Four brackets hang a drone's undercarriage rails below its hub. Please design the bracket.

It screws up against the underside of a 2 mm laminate plate, which is the datum. The plate has two 3.4 mm holes, 16 mm apart across the rail. The rail is a 12 mm tube running level, with its axis 26 mm below the plate and midway between the holes. It is held in a rubber grommet that buttons into a 16 mm hole in 3 mm sheet. The grommet's middle plane lies 10.5 mm from the line of the screws, towards the rail's end.

Screws go in from above, when nobody can hold a nut below. A landing with one end low puts up to 225 N upward on one bracket, or 115 N downward. Outdoor use, damp air. The yearly need is 120.

The grommet wants an upright 3 mm wall and the hub wants a flat foot. Stock angle, 40 × 20 × 3 mm in 6061-T6, gives both with no bending. I saw off 26 mm lengths and drill them in a jig.

The 16 mm grommet hole sits 26 mm below the foot's face. It leaves 5 mm of metal at each side and 6 mm below.

The foot has two 4.2 mm holes, 12 mm from the upright's outer face. They take M3 clinch nuts, so the screws can be driven from above with no tool underneath.

An upward load passes from the upright straight into the plate. The downward one bends the foot at the holes, where 26 − 2 × 4.2 = 17.6 mm of width is left: 115 N × 10.5 mm / 26.4 mm³ = 46 MPa. That is far below the alloy's yield.

CAD program (build123d, mm):

```python
"""Rail hanger, drawn upside down: the foot's face that meets the plate lies at z = 0, and the upright points up."""

from build123d import *

THIN, THICK = 2, 3
CLINCH_HOLE = 4.2
GROMMET_HOLE = 16
ARM_Z = 378
HUB_GAP = 26
HUB_UNDER = ARM_Z - HUB_GAP / 2 - THIN
RAIL_Z = 337
HANGER_W = 26
HANGER_FOOT = 20
HANGER_DROP = 40
HANGER_BOLTS = 16
HANGER_BOLT_IN = 12


def both_sides(points):
    return [*points, *[(-x, y) for x, y in reversed(points)]]


def holes_at(points, diameter):
    with BuildSketch() as holes:
        with Locations(*points):
            Circle(diameter / 2)
    return holes.sketch


with BuildPart() as hanger:
    with BuildSketch(Plane.YZ):  # stock angle 40 x 20 x 3
        Rectangle(HANGER_FOOT, THICK, align=Align.MIN)
        Rectangle(THICK, HANGER_DROP, align=Align.MIN)
    extrude(amount=HANGER_W / 2, both=True)
    extrude(holes_at(both_sides([(HANGER_BOLTS / 2, HANGER_BOLT_IN)]), CLINCH_HOLE), THICK, mode=Mode.SUBTRACT)
    with BuildSketch(Plane.XZ):
        add(holes_at([(0, HUB_UNDER - RAIL_Z)], GROMMET_HOLE))
    extrude(amount=-THICK, mode=Mode.SUBTRACT)

result = hanger.part
```
